Valves, sensors and pipes connect to a steam vessel through seven equal ports in its dished end, one in the centre and six on a 75 mm radius, all parallel to the vessel's axis. The end is stainless steel, 2 mm thick, with a 250 mm inside crown radius and 20 mm holes; each fitting has a G1/4 thread 9 mm long and seals on a flat face, which must stand 22 mm outside the wall to get through insulation that reaches 20 mm out. From inside, one port takes a 6 mm tube 8 mm deep, and a 4 mm probe passes through another. They see steam at 138 °C and 2.4 bar, must hold three times that pressure, and 10,500 are needed a year.

A 2 mm wall is too thin for a G1/4 thread, so each port gets a turned boss. Stainless 304 bar suits the steam and welds to the end; free-cutting 303 would be likelier to crack at the weld.

The boss is 20 mm across, to fill its hole, and 32 mm long: 22 mm outside, 2 mm in the wall and 8 mm inside. At 75 mm radius the wall slopes by 17°, and the inside length still leaves 4.5 mm where the boss projects least. At three times working pressure the steam pushes it out with only 0.72 × π/4 × 20² = 226 N.

The thread is 12 mm deep, so a 9 mm fitting reaches its face seal before it runs out of thread. Round the thread 3.4 mm of steel remains.

The core drill stops at 16 mm. Behind its cone, 14 mm of 6 mm bore is left, enough to hold the tube 8 mm deep.

CAD program (build123d, mm):

```python
"""Port boss."""

from build123d import *

Z = Vector(0, 0, 1)
UP = (Align.CENTER, Align.CENTER, Align.MIN)
CUT = Mode.SUBTRACT
G14 = 13.16
G14_CORE = 11.8
BOSS_D = 20
BOSS_L = 32
BOSS_THREAD = 12
BOSS_DRILL = 16
BOSS_BORE = 6


def facing(point, way, x_dir=None):
    return Plane(Vector(point), x_dir=x_dir, z_dir=way).location if x_dir else Plane(Vector(point), z_dir=way).location


def rods(d, way, length, points, mode=Mode.ADD):
    with Locations(*[facing(p, way) for p in points]):
        Cylinder(d / 2, length, align=UP, mode=mode)


def holes(d, way, depth, points):
    rods(d, way, depth, points, CUT)


def drilled(d, way, depth, points):
    """Blind holes that end in the drill's point."""
    holes(d, way, depth, points)
    with Locations(*[facing(Vector(p) + way * depth, way) for p in points]):
        Cone(d / 2, 0, 0.3 * d, align=UP, mode=CUT)


def tapped(d, core, way, thread, depth, points):
    drilled(core, way, depth, points)
    holes(d, way, thread, points)


def turned(*steps):
    """Steps (diameter, from, to) along z."""
    for d, start, end in steps:
        rods(d, Z, end - start, [(0, 0, start)])


with BuildPart() as part:
    turned((BOSS_D, -BOSS_L, 0))
    chamfer(part.edges().sort_by(Axis.Z)[-1], 0.5)
    tapped(G14, G14_CORE, -Z, BOSS_THREAD, BOSS_DRILL, [(0, 0, 0)])
    holes(BOSS_BORE, -Z, BOSS_L, [(0, 0, 0)])

result = part.part
```
